- Carries a floating carbon-graphite rod seal and lets it lean with the rod, while no air passes on either side of the ring.
- Datum: the front face of a bronze seat. The seat has a 90 degree conical socket, 13.6 mm wide at this face, and a 10.4 mm hole.
- The seal sleeve's flat end lies 0.5 mm above the datum. It is 16 mm outside, touches from 10.6 mm diameter outward, and must slide sideways on the ring.
- A 10 mm rod passes through and leans up to 4 mrad.
- Pressing force: 3 N from a spring, 18 N in all with air at 0.7 MPa. Air must not add more than it has to.
- Runs dry, -20 to +90 °C.
- 1,500 pieces a year.

Two movements need two faces. One end is a flat land on which the sleeve slides; the other is a spherical nose that turns in the cone.

With a radius of 8 mm the sphere touches the 90 degree cone at 2 x 8 x cos 45° = 11.3 mm. The land is 12 mm outside and works from 10.6 mm, so its mean is also 11.3 mm, and the air adds no net load to the ring. Tipping the sleeve off the land takes 18 N x 6 mm = 108 N mm. The cone bears 18 N / sin 45° = 25.5 N, on average 6.9 mm from the axis about which the ring turns. Clean steel on bronze, with a friction of about 0.35, would take 61 N mm, over half of that. The socket is therefore rubbed with dry MoS2. At a friction of about 0.15 I estimate that the ring turns at 26 N mm, so it should follow before the land opens; a leak test has to show it.

The ring is 1.9 mm long with a 10.4 mm hole, which leaves a 0.8 mm wall. It is turned from stainless 303, which runs against bronze and graphite without rusting. Sphere and land are then ground, because both faces seal, and the ring is passivated. Grinding alone does not make the nose tight in the cone under 18 N, so each ring is lapped into its own seat and stays with it. Both are washed clean before the MoS2 goes on.

The model, in build123d:

```python
"""Swivel ring. Spherical nose at z = 0. The gap sleeve lies on its other end, the flat, ground land."""

from build123d import *

SEAL_SEAT_HOLE = 10.4
LAND_D = 12
SWIVEL_L, SWIVEL_R, SWIVEL_CENTRE = 1.9, 8, 4  # the sphere's centre lies behind the land, inside the sleeve


def washer(d, hole, t):
    with BuildPart() as part:
        with BuildSketch():
            Circle(d / 2)
            Circle(hole / 2, mode=Mode.SUBTRACT)
        extrude(amount=t)
    return part.part


with BuildPart() as ring:
    add(washer(LAND_D, SEAL_SEAT_HOLE, SWIVEL_L))
    with Locations((0, 0, SWIVEL_L + SWIVEL_CENTRE)):
        Sphere(SWIVEL_R, mode=Mode.INTERSECT)

result = ring.part
```
